Design the structural housing of an exoskeleton's driven knee, usable on either leg. Datum: knee axis on the inner joint face; x toward the motor, z outward.

- x 0: ring gear, 69 mm pilot to z 9, six 8 mm lobes at radius 34.5; gearbox, six M3 at radius 38.
- x 171: motor, 70 mm pilot, six M3 at radius 38.
- Shaft bearings 19 × 5: z 10–15 at the knee, 5–10 at the motor.
- 12 mm belt at z 20.3; idler screw at (99.7, ∓9.2). Lid from z 27.
- Thigh bracket: channel 40.1 wide, 17 deep, M8 at x 224 and 246; room to x 259.
- Driver board: M3 at x 48.5 and 121.5, y ±18.5; hood over it from x 42, 1.5 mm wall.
- Joint encoder's lead: grommet in a 9 mm hole at x 51.
- Brake: pawl screw M4 at x 194; solenoid beside the shaft; M4 spring plug and hand release at ±42° round the motor, z 4.9.

Loads: 225 N m at the knee from the drive, 319 N m when the brake slips; 68 N m twist. Outdoors; 200 a year.

Bearings, gears and motor must stay in line while the leg's load passes through, so one piece of 7075 locates them. It is milled from both sides, and the seats are bored.

A 2 mm web at z 9 to 11 separates the motor and gear side from the belt. Round ends of 82 mm run into a body 56 wide with 2 mm walls. The walls double to 4 mm where the tongue joins, since all the load enters there. The tongue is 40 mm wide and 17 thick, to fill the bracket's channel.

An open tray would twist too easily under 68 N m. Eight 4 mm dowel holes along the rim let the lid carry shear, so that the two act as a closed box; ten M3 screws hold it down.

The idler and brake holes are made on both sides of the centre line. One housing thus serves left and right, and 200 alike go through one set of fixtures.

The model, in build123d:

```python
"""Knee housing."""

from math import acos, atan2, copysign, cos, degrees, dist, radians, sin, tan
from build123d import *

def polar(r, angle, x=0.0, y=0.0):
    return (x + r * cos(radians(angle)), y + r * sin(radians(angle)))


def around(r, angles, x=0.0):
    return [polar(r, a, x) for a in angles]


def four(x, y, cx=0.0, cy=0.0):
    return [(cx + i * x, cy + j * y) for i in (-1, 1) for j in (-1, 1)]


IDLER_X = 104
KNEE_IDLER_Y = -11.7
IDLER_Z = 13
IDLER_PAD = (91, 114)
THROW, THROW_ANGLE = 5, 150  # from here the idler's eccentric takes up 4 mm of belt, or gives 0.5 before the roller meets the wall
NECK = 173  # hip motor's axis to this motor's axis
KNEE_CENTRES = 171  # knee axis to motor axis
RING_D = 69
LOBE_D = 8
LOBES = around(34.5, range(30, 360, 60))
LOBE_Z = (-4, 5)
BEARING_D = 19
BEARING_WIDTH = 5
BEARING_LIP = 17
PRESS = 0.02  # by which the dowel holes are under size
BEARING_SEAT = BEARING_D + 0.01
STATOR_D = 70
FRONT_BEARING_Z = 5
FRONT_BOSS_D = 23.5
DRIVER_FROM_MOTOR = 86
DRIVER_Z = 5
DRIVER_HOLES = four(36.5, 18.5)
LEAD_HOLE = (51, 0)
PAWL_PIVOT = (23, 0)
PAWL_Z = 4.9
RELEASE_ANGLE = 42
SOLENOID_AT = (-5, -22)
SOLENOID_ANGLE = 15
SOLENOID_HOLES = [(-5, 0), (5, 0)]
DISC_D = 82
KNEE_WIDTH = 56
WEB_Z = 9
WEB_TOP = 11
BOSS_TOP = 15
LINK_TOP = 27
LINK_WALL = 2
CORNER = 3.3
HOUSING_SCREWS, CAN_SCREWS = around(38, range(0, 360, 60)), around(38, range(30, 360, 60))
RIM_INSET = 3.5
RIM_LUG = 7
COVER_DOWEL_D = 4
NECK_END, TONGUE_WIDTH, TONGUE_TOP = 85, 40, 17
TONGUE_SCREWS = [(98, 0), (120, 0)]
LID_SCREWS = around(31.5, (90, 150, 210, 270)) + around(33.5, (30, 85, 130, 230, 275, 330), KNEE_CENTRES)
ROOT_DOWEL_ANGLE = 58
DISC_DOWELS = around(DISC_D / 2 - RIM_INSET, (60, 300)) + around(DISC_D / 2 - RIM_INSET, (ROOT_DOWEL_ANGLE, -ROOT_DOWEL_ANGLE), KNEE_CENTRES)
WALL_DOWELS = [(x, side * (KNEE_WIDTH / 2 - RIM_INSET)) for x in (80, 128) for side in (-1, 1)]
LID_DOWELS = DISC_DOWELS + WALL_DOWELS
LID_DOWEL_SUNK = 6.5
PITCHES = {2: 0.4, 2.5: 0.45, 3: 0.5, 4: 0.7, 5: 0.8, 6: 1, 8: 1.25, 10: 1.5}  # ISO 261
TAP_DRILLS = {2: 1.6, 2.5: 2.05, 3: 2.5, 4: 3.3, 5: 4.2, 6: 5, 8: 6.8, 10: 8.5}
CLEARANCE = {2: 2.4, 2.5: 2.9, 3: 3.4, 4: 4.5, 5: 5.5, 6: 6.6, 8: 9, 10: 11}  # ISO 273
CUT = Mode.SUBTRACT
UP = (Align.CENTER, Align.CENTER, Align.MIN)
FLIP = Rot(180, 0, 0)


def outline(corners):
    """A polygon of (x, y) or (x, y, corner radius)."""
    points, ends = [Vector(c[:2]) for c in corners], []
    with BuildSketch() as sketch:
        with BuildLine():
            for k, (corner, p) in enumerate(zip(corners, points)):
                if len(corner) < 3:
                    ends.append((p, p))
                    continue
                a, b = (points[k - 1] - p).normalized(), (points[(k + 1) % len(points)] - p).normalized()
                half, r = acos(a.dot(b)) / 2, corner[2]
                ends.append((p + a * r / tan(half), p + b * r / tan(half)))
                ThreePointArc(ends[-1][0], p + (a + b).normalized() * (r / sin(half) - r), ends[-1][1])
            for k in range(len(ends)):
                Line(ends[k - 1][1], ends[k][0])
        make_face()
    return sketch.sketch


def patch(x0, x1, y0, y1, r=0):
    return outline([(x, y, r) if r else (x, y) for x, y in ((x0, y0), (x1, y0), (x1, y1), (x0, y1))])


def discs(d, points=((0, 0),)):
    with BuildSketch() as sketch:
        with Locations(*points):
            Circle(d / 2)
    return sketch.sketch


def slot(a, b, width):
    with BuildSketch() as sketch:
        with Locations(((a[0] + b[0]) / 2, (a[1] + b[1]) / 2)):
            SlotCenterToCenter(dist(a, b), width, rotation=degrees(atan2(b[1] - a[1], b[0] - a[0])))
    return sketch.sketch


def curved_slot(r, start, end, width):
    with BuildSketch() as sketch:
        with BuildLine(mode=Mode.PRIVATE):
            arc = CenterArc((0, 0), r, start, end - start)
        SlotArc(arc, width)
    return sketch.sketch


def waisted(ends, x0, x1, width, blend, inset=0.0):
    """Round ends (x, diameter) that blend into a bar from x0 to x1."""
    with BuildSketch() as sketch:
        add(patch(x0 + inset, x1 - inset, inset - width / 2, width / 2 - inset))
        for x, d in ends:
            add(discs(d - 2 * inset, [(x, 0)]))
        fillet([v for v in sketch.vertices() if abs(abs(v.Y) - width / 2 + inset) < 0.01 and x0 + inset + 1 < v.X < x1 - inset - 1], blend + inset)
    return sketch.sketch


def pocket(centres, *islands, corner=CORNER):
    """What a cutter of the corner's radius clears while its centre keeps inside a sketch and off the islands."""
    with BuildSketch() as room:
        add(centres)
        for island in islands:
            add(island, mode=CUT)
    with BuildSketch() as sketch:
        for face in room.faces():
            if face.area > 25:
                add(Face(face.outer_wire().offset_2d(corner)))
                for wire in face.inner_wires():
                    rim = wire.edges()[0]
                    add(discs(2 * (rim.radius - corner), [rim.arc_center]) if len(wire.edges()) == 1 else Face(wire.offset_2d(-corner)), mode=CUT)
    return sketch.sketch


def lugs(points, axes, width=8):
    """Islands for pocket(): a lug from each screw outward from the nearest axis to the wall."""
    out = []
    for x, y in points:
        axis = min(axes, key=lambda a: abs(a - x))
        out.append(slot((x, y), polar(25, degrees(atan2(y, x - axis)), x, y), width + 2 * CORNER))
    return out


def layer(sketch, z0, z1, mode=Mode.ADD, plane=Plane.XY):
    extrude(plane.offset(z0) * sketch, amount=z1 - z0, dir=plane.z_dir, mode=mode)


def holes(points, d, z0, z1, plane=Plane.XY):
    layer(discs(d, points), z0, z1, CUT, plane)


def sink(points, d, size, mouth, inward, plane=Plane.XY, angle=90):
    """A countersink on holes of diameter d."""
    with Locations(*[plane.location * Pos(x, y, mouth) * (Rot() if inward > 0 else FLIP) for x, y in points]):
        Cone(d / 2 + size, d / 2, round(size / tan(radians(angle / 2)), 6), align=UP, mode=CUT)


def seats(points, d, mouth, floor, plane=Plane.XY):
    """Bores with a lead-in."""
    holes(points, d, mouth, floor, plane)
    sink(points, d, 0.4, mouth, floor - mouth, plane)


def tapped(points, d, mouth, end, plane=Plane.XY):
    """Threads, drilled three pitches deeper. Some of the gearbox's and motor's break through the web by 0.5 mm."""
    holes(points, d, mouth, end, plane)
    holes(points, TAP_DRILLS[d], end, end + 3 * PITCHES[d] * (1 if end > mouth else -1), plane)


def swung(points, angle, about=(0, 0)):
    return [polar(dist(p, about), degrees(atan2(p[1] - about[1], p[0] - about[0])) + angle, *about) for p in points]


def shifted(points, x, y=0.0, way=1):
    return [(x + way * p[0], y + way * p[1]) for p in points]


def lobed(play=0.0):
    """The six lobes that key the ring gear to this housing."""
    with BuildSketch() as sketch:
        add(discs(RING_D + (1 if play else 0.4)))
        add(discs(LOBE_D + 2 * play, LOBES))
        fillet([v for v in sketch.vertices() if abs(v.Y) > 1 and Vector(v).length < RING_D / 2 + 0.6], CORNER)
    return sketch.sketch


def drive_seats(centres, idlers):
    """The ring gear's and the motor's pilots, the bearing seats, and the holes for gearbox, motor, idler, driver board and encoder lead."""
    joint, motor, idler_screws = [(0, 0)], [(centres, 0)], [idler_pivot(y) for y in idlers]
    layer(discs(26, joint), WEB_TOP, BOSS_TOP)
    holes(idler_screws, 3, WEB_Z, IDLER_Z)
    layer(lobed(0.04), 0, LOBE_Z[1], CUT)
    holes(joint, RING_D, LOBE_Z[1], WEB_Z)
    seats(motor, STATOR_D, 0, 2.5)
    holes(motor, 67, 0, WEB_Z)
    layer(discs(FRONT_BOSS_D, motor), FRONT_BEARING_Z, WEB_Z)
    seats(joint, BEARING_SEAT, BOSS_TOP, BOSS_TOP - BEARING_WIDTH)
    seats(motor, BEARING_SEAT, FRONT_BEARING_Z, FRONT_BEARING_Z + BEARING_WIDTH)
    holes(joint + motor, BEARING_LIP, WEB_Z, BOSS_TOP)
    tapped(HOUSING_SCREWS + shifted(CAN_SCREWS, centres), 3, 0, 10)
    holes(driver_posts(centres), 3, DRIVER_Z, WEB_TOP)
    holes([LEAD_HOLE], 9, WEB_Z, WEB_TOP)


def driver_posts(centres):
    return shifted(DRIVER_HOLES, centres - DRIVER_FROM_MOTOR)


def idler_pivot(y):
    return polar(THROW, -copysign(THROW_ANGLE, y), IDLER_X, y)


def idler_pad(y0, y1):
    """An island for pocket()."""
    return patch(IDLER_PAD[0] - CORNER, IDLER_PAD[1] + CORNER, y0 - CORNER, y1 + CORNER, 2 * CORNER)


def post_lugs(centres):
    return [slot((x, y), (x, 2 * y), 7 + 2 * CORNER) for x, y in driver_posts(centres)]


def knee_outline(inset=0.0):
    return waisted([(0, DISC_D), (KNEE_CENTRES, DISC_D)], 0, KNEE_CENTRES, KNEE_WIDTH, 8, inset)


def belt_case(*islands, wall=LINK_WALL):
    axes = (0, KNEE_CENTRES)
    root = Pos(KNEE_CENTRES, 0) * curved_slot(DISC_D / 2, -ROOT_DOWEL_ANGLE, ROOT_DOWEL_ANGLE, 2 * (2 * LINK_WALL + CORNER))  # the wall is twice as thick where the tongue joins it
    wall_lugs = [slot((x, y), (x, 2 * y), RIM_LUG + 2 * CORNER) for x, y in WALL_DOWELS]
    return pocket(knee_outline(wall + CORNER), *lugs(LID_SCREWS[:4], axes, 6), *lugs(LID_SCREWS[4:], axes), *lugs(DISC_DOWELS, axes, RIM_LUG), *wall_lugs, root, *islands)


def solenoid_screws(hand):
    return [(x, hand * y) for x, y in swung(shifted(SOLENOID_HOLES, *SOLENOID_AT), SOLENOID_ANGLE)]


KNEE_HOOD_START = 42

bay = patch(KNEE_HOOD_START + 1.5 + CORNER, KNEE_CENTRES - 42.5 - CORNER, CORNER + LINK_WALL - KNEE_WIDTH / 2, KNEE_WIDTH / 2 - LINK_WALL - CORNER)
tip, pivot = KNEE_CENTRES + NECK - NECK_END - 2, shifted([PAWL_PIVOT], KNEE_CENTRES)
pivot_boss = lugs(pivot, [KNEE_CENTRES])
with BuildSketch() as tongued:
    add(knee_outline())
    add(patch(KNEE_CENTRES, tip, -TONGUE_WIDTH / 2, TONGUE_WIDTH / 2, 3))
    fillet([v for v in tongued.vertices() if KNEE_CENTRES < v.X < tip - 10 and abs(v.Y) > 5], 7)
with BuildPart() as housing:
    layer(tongued.sketch, 0, TONGUE_TOP)
    layer(knee_outline(), TONGUE_TOP, LINK_TOP)
    layer(belt_case(*pivot_boss, idler_pad(-60, 60)), WEB_TOP, IDLER_Z, CUT)
    layer(belt_case(*pivot_boss), IDLER_Z, TONGUE_TOP, CUT)
    layer(belt_case(), TONGUE_TOP, LINK_TOP, CUT)
    layer(pocket(bay), 0, DRIVER_Z, CUT)
    layer(pocket(bay, *post_lugs(KNEE_CENTRES)), DRIVER_Z, WEB_Z, CUT)
    for y in (-12, 12):
        layer(slot((tip - 35, y), (tip - 9, y), 9), 2, TONGUE_TOP, CUT)
    drive_seats(KNEE_CENTRES, [KNEE_IDLER_Y, -KNEE_IDLER_Y])
    holes(pivot, 4, WEB_Z, TONGUE_TOP)
    for hand in (1, -1):
        holes(shifted(solenoid_screws(hand), KNEE_CENTRES), CLEARANCE[2], WEB_Z, WEB_TOP)
        holes([(0, PAWL_Z)], 4, 32, DISC_D / 2 + 1, Plane(Pos(KNEE_CENTRES, 0) * Rot(0, 0, hand * RELEASE_ANGLE) * Plane.YZ.location))
    layer(patch(KNEE_CENTRES - 45, KNEE_CENTRES - 32, -5.5, 5.5), 0, WEB_Z, CUT)  # the brake's lead
    tapped(LID_SCREWS, 3, LINK_TOP, LINK_TOP - 7)
    holes(LID_DOWELS, COVER_DOWEL_D - PRESS, LINK_TOP, LINK_TOP - LID_DOWEL_SUNK - 1)
    holes(shifted(TONGUE_SCREWS, KNEE_CENTRES + NECK, way=-1), 8, 0, TONGUE_TOP)

result = housing.part
```
